The back of a toy easel shows three wires lying in a frame. This piece closes the frame, so that the wires are held by glue on both faces.

Datum: the easel's foot, on the line of the middle wire.
- The frame is 17 mm wide, centred on that line, from 13 to 50 mm up, and flush with the 1.5 mm wires.
- The middle wire is the easel's back leg. About 21 mm up it bends out through this piece, and slopes away backward and down at about 50° to it.
- The finished pocket slides down over the wires, which are already in place.

The piece carries no load beyond the glue joint. 200 are needed a year.

A thin flat cover is enough, so it is laser-cut from 0.5 mm white card. It takes the frame's 17 mm width and its top edge at 50 mm, which gives glue all round the arch.

The back leg has to come out, and the pocket has to slide past it. A plain hole would allow the first but not the second. I therefore cut a notch, open at the lower edge and 3 mm wide, twice the wire's diameter. Its round end is 21.5 mm up, just above the place where the leg bends away.

The lower edge slants from 12 mm up on the far side to 8 mm on the near side. It covers the open end of the frame on both sides of the notch.

The part in CadQuery (millimetres):

```python
"""Backing card. White card glued over the wires and notched for the back leg; its lower edge slants down to the near side."""

import cadquery as cq

WIRE_D = 1.5
CARD_T = 0.5
BACKING_W, BACKING_Y, BACKING_SLANT = 17, 8, 4
BACKING_TOP = 50
FORK_Y = 20

side = BACKING_W / 2
card = (
    cq.Workplane("XY")
    .polyline([
        (-side, BACKING_Y + BACKING_SLANT),
        (side, BACKING_Y),
        (side, BACKING_TOP),
        (-side, BACKING_TOP),
    ])
    .close()
    .extrude(CARD_T)
)
notch = (
    cq.Workplane("XY")
    .center(0, BACKING_Y)
    .slot2D(2 * (FORK_Y - BACKING_Y) + 2 * WIRE_D, 2 * WIRE_D, 90)
    .extrude(CARD_T)
)

result = card.cut(notch)
```
